Inside a drone's nose, three electronic units need a common base that can be lifted out with them. They sit in a row across the aircraft and are stuck down with foam tape: a flight controller, 72 x 48 mm, in the middle; a power module, 54 x 36, centred 62 mm to the left; a receiver, 46 x 30, 62 mm to the right. The first figure is the length fore and aft. Together they weigh 190 g.

Four posts carry the base, at 32 mm fore and aft and 74 mm to each side of the controller's centre. They take 2.9 mm tapping screws. Cables rise 55 mm ahead of that centre, and must stay clear.

Loads are 2 g landings and rotor vibration. The space is closed, but can be damp. 1,000 a year.

A flat plate does the job, and at 1,000 a year a laser makes it without a press tool. I use 2 mm 5052 sheet, powder coated against damp.

It measures 96 x 170 mm. That covers all three units and the posts, and its front edge stays 7 mm behind the cables. At 2 g the units weigh 3.7 N. Over the 148 mm between posts the plate bends by less than 0.1 mm, so it needs no folded edges. It weighs about 87 g.

The four holes are 3.4 mm for 2.9 mm screws, which takes up small errors in the posts. The screw heads just clear the power module's ends. Corners are rounded to 8 mm so that they do not cut cables when the plate is lifted out.

The part in CadQuery (millimetres):

```python
"""Avionics plate."""

import cadquery as cq

PLATE_SIZE = (96, 170)
PLATE_HOLES = (32, 74)
SHEET = 2


def make_avionics_plate():
    x, y = PLATE_HOLES
    return (
        cq.Workplane("XY")
        .rect(*PLATE_SIZE)
        .extrude(SHEET)
        .edges("|Z")
        .fillet(8)
        .cut(
            cq.Workplane("XY")
            .rarray(2 * x, 2 * y, 2, 2)
            .circle(3.4 / 2)
            .extrude(SHEET)
        )
    )


result = make_avionics_plate()
```
